In a pallet truck's lifting frame, a 30 mm cross shaft carries the crank that works the fork wheels, and this part holds one end of it. Take as datum the line where the underside of the fork's 5 mm top plate meets the front face of the upright bulkhead. The shaft's axis is 38 mm ahead of it at the same height, and the underside of a horizontal floor plate is 300 mm above. All three plates are steel and may be joined to the part. The shaft pushes forward with 22 kN and down with 5.5 kN at every full lift, some 400,000 times. The pump allows 80 mm ahead of the bulkhead; behind it, the hollow fork is open for over 700 mm. A cable bundle needs an M4 fixing 46 mm ahead and 189 mm up. Yearly need: 600.

The forward pull tries to tear the shaft away from the bulkhead, so the part should tie bulkhead, floor and fork together. One flat plate does that: 12 mm S355, laser-cut and welded along all three.

The shaft hole is 30.25 mm. The combined load of 22.7 kN gives 22,700 / (30 × 12) = 63 MPa of bearing pressure, low for this steel. The upright reaches 74 mm ahead of the bulkhead round the shaft and narrows to 40 mm at the floor plate.

A tail runs 390 mm back under the fork's top plate, to spread the pull along a long weld. It is 40 mm deep at first, then tapers over its last 300 mm to a toe of 8 mm. A blunt end would make a stiff step under a 5 mm plate, where a fatigue crack could start. One M4 thread takes the cable fixing. The weldment is powder-coated, with the thread masked.

The model, in CadQuery:

```python
"""Crank hanger. Carries the crank shaft, and ties the fork's heel to bulkhead and floor.

The brief's datum line lies at y = 310, z = 80. Ahead is -y, up is +z, and x = 0 is the middle of the plate's thickness."""

import math
import cadquery as cq


def cos(angle):
    return math.cos(math.radians(angle))


def sin(angle):
    return math.sin(math.radians(angle))


def polar(radius, angle, centre=(0, 0)):
    return centre[0] + radius * cos(angle), centre[1] + radius * sin(angle)


BAY_Y = (121, 310)
FLOOR_Z = 380
FORK_Z = (30, 85)
FORK_T = 5
CRANK_AT = (272, 80)
CRANK_SHAFT_D = 30
HANGER_T = 12
HANGER_TAIL, HANGER_TOE = 390, 8  # the tail inside the fork tapers out, so that it ends softly under the top plate
SADDLE_SCREW = 11
SADDLES = {  # screwed cable saddles: the place on their plate, and the cable's heading
    "Crank hanger": {"hanger": ((264, 280), 90)}}


def saddle_holes(plate):
    return [polar(-SADDLE_SCREW, way, spot) for spot, way in SADDLES[plate].values()]


wall, under = BAY_Y[1], FORK_Z[1] - FORK_T
end = wall + HANGER_TAIL

part = (
    cq.Workplane("YZ")
    .polyline([(236, 40), (400, 40), (end, under - HANGER_TOE), (end, under), (wall, under), (wall, FLOOR_Z), (270, FLOOR_Z), (236, 160)])
    .close()
    .extrude(HANGER_T / 2, both=True)
    .edges(cq.selectors.NearestToPointSelector((0, 236, 40)))
    .fillet(25)
    .edges(cq.selectors.NearestToPointSelector((0, 236, 160)))
    .fillet(40)
)
part = part.cut(cq.Workplane("YZ").pushPoints([CRANK_AT]).circle((CRANK_SHAFT_D + 0.25) / 2).extrude(HANGER_T, both=True))
part = part.cut(cq.Workplane("YZ").pushPoints(saddle_holes("Crank hanger")).circle(4 / 2).extrude(HANGER_T, both=True))

result = part
```
